Between the two fins of a twin-boom model airplane sits the fixed part of its horizontal tail, set 3 degrees leading edge up. From the centre line, y aft from the wing and z up, the fins' inner faces are at x = ±109. Each has a mortise from y = 322.9 to 352 and z = 62.2 to 69.4, ending at a 5 mm boom at x = ±118.

An elevator 17 mm deep hinges at y = 360 and moves 20 degrees each way. Its four hinges, at x = ±39 and ±97, have leaves 10 wide, 9.5 long and 0.8 thick. The servo, 23 x 12 x 22.5 mm, lies on its side with its top face at x = -11.7 and its shaft at y = 333.7, z = 55.5; its lead leaves to the left. A cover over the servo has a flat flange, from x = -32 to 15 and y = 319 to 354, that is glued on from below at z = 59. A carbon strip of 200 x 3 x 1 mm is available as stiffening. Air load is 3.4 N, up or down. Needed: 10,000 a year.

Weight at the tail costs balance, so this is a foam moulding, drawn up and down and parted along its chord. The section is 8 mm thick on a 63 mm chord including the elevator.

Held at both fins, it sees 3.4 x 218 / 8 = 93 N mm in the middle. The carbon strip, on edge in a groove at y = 332, would take all of that at 62 MPa. Each end has a tenon 6.4 mm long that stops just short of the boom, with its edges chamfered to start easily.

The servo is thicker than the section, so a cradle 47 x 35 mm grows from the underside down to z = 59, and the servo sits in a pocket there. All pockets and grooves open downwards, so one mould half forms them, including the seats that locate the hinges. The rear face slopes forward below the hinge, 23 degrees from the vertical, to make room for the elevator.

The model, in FreeCAD:

```python
"""Stabilizer."""

import math
import FreeCAD as App
import Part
from FreeCAD import Vector

DRAFT = 1                       # degrees, on moulded faces
GLUE = 0.1                      # room for glue
EDGE = 3                        # trailing edges, the thinnest foam that fills
STRIP_T = 1
BOOM_X = 118
BOOM_D = 5
BOOM_Y = 32
BOOM_L = 320
STAB_Y, STAB_Z, STAB_T, STAB_HALF = (314, 377), 66, 7, 109
STAB_ANGLE = 3                  # leading edge up: with the elevator centred the airplane flies level at about 15 m/s
TENON_Y, TENON_Z = (323, BOOM_Y + BOOM_L - GLUE), (62.3, 69.3)
CRADLE_X, CRADLE_Y, CRADLE_Z = (-32, 15), (319, 354), 59
TAIL_STRIP_Y = 332
TAIL_STRIP_L = 200
TAIL_LEAD_Y = 343
TAIL_GROOVE_Z = 66.2
ELEVATOR_AT, ELEVATOR_SLOPE, ELEVATOR_U = Vector(-22, 360, 68), 5 + STAB_ANGLE, (-85, 129)
GAP, LAND, BEVEL = 0.65, 2, 15
HINGE_W = -2.7
LEAF_W = 10
LEAF_L = 9.5
LEAF_T = 0.8
KNUCKLE_D = 2
LEAF_TOP = LEAF_T - KNUCKLE_D / 2  # a leaf's glued face, from its pin
ELEVATOR_HINGES = (-75, -17, 61, 119)
HORN_HOLES = [(2.4, -16.6), (2, -13.6)]
LINK = 27
ARM_R = 10
JOG = 5.4
SERVO_X, SERVO_T, SERVO_H, SERVO_LUG, LUG_Z, ARM_Z = (-6, 17), 12, 22.5, 4.5, (-6.8, -4.4), (6.9, 8.4)  # 9 g micro servo
ELEVATOR_SERVO_W = -12.5
STAB_RISE = (STAB_Y[1] - STAB_Y[0]) / 2 * math.tan(math.radians(STAB_ANGLE))
ARM_MID = sum(ARM_Z) / 2
ELEVATOR_SKIN = App.Placement(ELEVATOR_AT, App.Rotation(Vector(1, 0, 0), -ELEVATOR_SLOPE))


def foil(nose, tail, up, thick, edge=EDGE):
    """A four-digit aerofoil with a blunt trailing edge."""
    points = []
    for k in range(-12, 13):
        t = 1 - math.cos(k * math.pi / 24)
        half = 5 * thick * (0.2969 * math.sqrt(t) - 0.126 * t - 0.3516 * t ** 2 + 0.2843 * t ** 3 - 0.1036 * t ** 4) + edge / 2 * t
        points.append(nose + (tail - nose) * t + up * math.copysign(half, k))
    curve = Part.BSplineCurve()
    curve.interpolate(Points=points, Parameters=[float(k) for k in range(25)])
    return Part.Wire([curve.toShape(), Part.makeLine(points[-1], points[0])])


def polygon(outline, z):
    """A closed outline at a height."""
    points = [Vector(x, y, z) for x, y in outline]
    return Part.makePolygon(points + points[:1])


def prism(outline, u, length):
    """An outline in y and z, drawn out along x from u."""
    points = [Vector(u, y, z) for y, z in outline]
    return Part.Face(Part.makePolygon(points + points[:1])).extrude(Vector(length, 0, 0))


def widened(outline, by):
    """A counterclockwise outline with its sides moved out."""
    points = [Vector(x, y, 0) for x, y in outline]
    moved = []
    for k, point in enumerate(points):
        before = (point - points[k - 1]).normalize()
        after = (points[(k + 1) % len(points)] - point).normalize()
        n1, n2 = Vector(before.y, -before.x, 0), Vector(after.y, -after.x, 0)
        corner = point + (n1 + n2) * (by / (1 + n1.dot(n2)))
        moved.append((corner.x, corner.y))
    return moved


def drafted_pocket(outline, top, depth):
    """A pocket that widens downward from its top."""
    spread = depth * math.tan(math.radians(DRAFT))
    return Part.makeLoft([polygon(outline, top), polygon(widened(outline, spread), top - depth)], True, True)


def span(a, b, c, d):
    """The corners of a rectangle, a to b by c to d."""
    return [(a, c), (b, c), (b, d), (a, d)]


def rounded_span(a, b, c, d, r, z):
    """A rectangle with round corners, a to b by c to d."""
    corners = [(b - r, d - r), (a + r, d - r), (a + r, c + r), (b - r, c + r)]
    arcs = [Part.makeCircle(r, Vector(x, y, z), Vector(0, 0, 1), 90 * k, 90 * k + 90) for k, (x, y) in enumerate(corners)]
    edges = []
    for k in range(4):
        edges += [Part.makeLine(arcs[k - 1].Vertexes[1].Point, arcs[k].Vertexes[0].Point), arcs[k]]
    return Part.Wire(edges)


def hinge_side(way, u0, u1):
    """All that lies aft of the hinge's V-groove: of its rear flank (way 1) or its front flank (way -1)."""
    flank = GAP + 14 * math.tan(math.radians(BEVEL))
    return prism([(way * GAP, 4), (way * GAP, -LAND), (way * flank, -LAND - 14), (52, -LAND - 14), (45, 4)], u0, u1 - u0)


def leaf_seat(way):
    """The pocket, open below, that locates a hinge's leaf aft of its pin (way 1) or ahead of it (way -1), with room for the knuckle."""
    end, knuckle = LEAF_L + GLUE, KNUCKLE_D / 2 + GLUE
    outline = [(0, knuckle), (knuckle, knuckle), (knuckle + 0.1, LEAF_TOP), (end, LEAF_TOP), (end + 0.2, -9), (0, -9)]
    return prism([(way * v, w) for v, w in outline], -LEAF_W / 2 - GLUE, LEAF_W + 2 * GLUE)


def servo_pocket():
    """The room of a servo that lies on its side, with its lugs and the hub of its arm."""
    pin = ELEVATOR_SKIN.Rotation.multVec(Vector(0, *HORN_HOLES[0]))
    rise = math.asin((pin.z - ELEVATOR_SERVO_W + ARM_R) / LINK)
    shaft_at = ELEVATOR_AT + Vector(ARM_MID + JOG / 2, pin.y - LINK * math.cos(rise), ELEVATOR_SERVO_W)
    a, b, c, d = SERVO_X[0] - GLUE, SERVO_X[1] + GLUE, LUG_Z[0] - GLUE, LUG_Z[1] + GLUE
    outline = [(a, -SERVO_H - GLUE), (b, -SERVO_H - GLUE), (b, c), (b + SERVO_LUG, c), (b + SERVO_LUG, d), (b, d), (b, GLUE),
               (10, GLUE), (10, 11), (a, 11), (a, d), (a - SERVO_LUG, d), (a - SERVO_LUG, c), (a, c)]
    # the shaft points to -x, the case lies aft
    return drafted_pocket([(shaft_at.x - w, shaft_at.y + v) for v, w in outline], shaft_at.z + SERVO_T / 2, 14)


def stab_skin():
    return Part.makeLoft([foil(Vector(x, STAB_Y[0], STAB_Z + STAB_RISE), Vector(x, STAB_Y[1], STAB_Z - STAB_RISE), Vector(0, 0, 1), STAB_T)
                          for x in (-STAB_HALF, STAB_HALF)], True, True)


def stab_outside():
    reach = BOOM_X - BOOM_D / 2 - GLUE - STAB_HALF
    tenons = []
    for x in (STAB_HALF, -STAB_HALF - reach):
        tenon = Part.makeBox(reach, TENON_Y[1] - TENON_Y[0], TENON_Z[1] - TENON_Z[0], Vector(x, TENON_Y[0], TENON_Z[0]))
        end = [e for e in tenon.Edges if abs(e.CenterOfMass.x) > STAB_HALF + reach - 0.01]
        tenons.append(tenon.makeChamfer(0.6, end))
    height = STAB_Z - CRADLE_Z
    s = height * math.tan(math.radians(3))
    cradle = Part.makeLoft([
        rounded_span(*CRADLE_X, *CRADLE_Y, 1, CRADLE_Z),
        rounded_span(CRADLE_X[0] - s, CRADLE_X[1] + s, CRADLE_Y[0] - s, CRADLE_Y[1] + s, 1 + s, STAB_Z),
    ], True, True)
    return stab_skin().multiFuse(tenons + [cradle]).removeSplitter()


def stab_pockets():
    side = hinge_side(-1, ELEVATOR_U[0] - 4, ELEVATOR_U[1] + 4)
    pockets = [side.transformed(ELEVATOR_SKIN.toMatrix())]
    for u in ELEVATOR_HINGES:
        pockets.append(leaf_seat(-1).translated(ELEVATOR_SKIN.multVec(Vector(u, 0, HINGE_W))))
    pockets.append(servo_pocket())
    half = STRIP_T / 2 + GLUE
    pockets.append(Part.makeBox(TAIL_STRIP_L + 1, 2 * half, 9, Vector(-TAIL_STRIP_L / 2 - 0.5, TAIL_STRIP_Y - half, TAIL_GROOVE_Z - 9)))
    pockets.append(drafted_pocket(span(8, 100, TAIL_LEAD_Y - 1.3, TAIL_LEAD_Y + 1.3), TAIL_GROOVE_Z, 9))
    return pockets


result = stab_outside().cut(stab_pockets()).removeSplitter()
Part.show(result)
```
